One bolt holds the tilt of a rotary table's head, purely by friction. We need that bolt, 1,500 a year.

Start from the head's side face. Against it lies the base's iron quadrant, 13 mm thick, with an arc slot 8.6 mm wide, and on that a hardened washer, 8.4 x 23 x 4 mm. In the head, which is cast iron, an M8 thread is cut 15.5 mm deep. The bolt stands 26 mm from the tilt pin and travels along the slot with the head.

The load tries to turn the head with 27 N m, and the faces may be oily, so count on a friction of 0.1. The user slackens and tightens it at every change of tilt with a 13 mm spanner. There is free room outwards. Chips and cutting oil get everywhere.

At a friction of 0.1 and 26 mm from the pin, holding 27 N m takes 27 / (0.1 × 0.026) = 10.4 kN. I aim for 16 kN, which needs about 22 N m on the spanner. On the M8 thread's 36.6 mm² that is 437 MPa, repeated at every change of tilt, so I choose 42CrMo4, supplied heat-treated to about 30 HRC.

The shank is 30 mm long. Washer and quadrant take 17 mm, which leaves 13 mm in the iron, 1.6 diameters, and the tip stays 2.5 mm short of the thread's end. The thread runs 18 mm from the tip, so it starts well outside the head's face and can't bottom on its run-out.

The head is a 13 mm hexagon, 17.5 mm tall, with chamfered ends. The bolt is turned from bar, the flats are milled, and 5 µm of zinc protects it from rust.

CAD program (OpenSCAD, mm):

```openscad
// Clamp bolt. z = 0 is the underside of the hexagon, on the washer, 17 mm out
// from the side face of the table's head; +z points outwards, the shank runs to -z.

$fn = 96;

EDGE = 0.5;  // half the chamfer at the shank's tip
CLAMP_AF = 13;
CLAMP_HEAD_D = 14.8;
CLAMP_HEAD_L = 17.5;
CLAMP_EDGE = 1.1;
CLAMP_D = 8;
CLAMP_L = 30;
eps = 0.01;

module head() {
    r = CLAMP_HEAD_D / 2;
    intersection() {
        rotate_extrude()
            polygon([
                [0, 0],
                [r - CLAMP_EDGE, 0],
                [r, CLAMP_EDGE],
                [r, CLAMP_HEAD_L - CLAMP_EDGE],
                [r - CLAMP_EDGE, CLAMP_HEAD_L],
                [0, CLAMP_HEAD_L]
            ]);
        translate([0, 0, -eps])
            cylinder(r = CLAMP_AF / 2 / cos(30), h = CLAMP_HEAD_L + 2 * eps, $fn = 6);
    }
}

module shank() {
    r = CLAMP_D / 2;
    rotate_extrude()
        polygon([
            [0, -CLAMP_L],
            [r - 2 * EDGE, -CLAMP_L],
            [r, -CLAMP_L + 2 * EDGE],
            [r, eps],
            [0, eps]
        ]);
}

union() {
    head();
    shank();
}
```
